The low-voltage coil of a small voltage transformer needs something to be wound on. The part then stays in the transformer, between coil and iron core, and is cast into epoxy with them.

- Core limb, cushion included: 54 × 60 mm, corners rounded to 2 mm, so 79.1 mm over the corners. The core comes in two halves that are pushed in from both ends after winding.
- Cushioned legs of the core close off both ends, 146 mm apart.
- Coil: 120 mm long, 310 turns for 220 V, wound directly on the part under wire tension.
- Every millimetre here makes all the coils outside it larger, so it should be thin.
- It must not form a closed conducting loop round the core.
- Vacuum casting in hot epoxy, which must bond to it.
- 600 a year.

A metal tube is ruled out at once. Each loop round this core picks up 220 / 310 = 0.7 V, and a closed metal one would be a shorted turn.

So the former is glass cloth wound on a mandrel. It insulates, stands the heat of casting, and the resin bonds to it.

The bore is 79.5 mm, which passes the cushioned core's corners with 0.2 mm all round. A round tube suits the coil, since the wire then lies with even tension instead of pulling hard over four edges. The wall is 1.25 mm, so the coil starts at Ø82.

The length of 132 mm carries the 120 mm coil with 6 mm to spare at each end, so the outer turns cannot slip off. It still leaves 7 mm to the legs of the core on either side.

The model, in CadQuery:

```python
"""VT former."""

import cadquery as cq

VT_FORMER = (82, 132)
VT_FORMER_BORE = 79.5

outside = VT_FORMER[0]
bore = VT_FORMER_BORE
length = VT_FORMER[1]

result = cq.Workplane("XY").circle(outside / 2).circle(bore / 2).extrude(length)
```
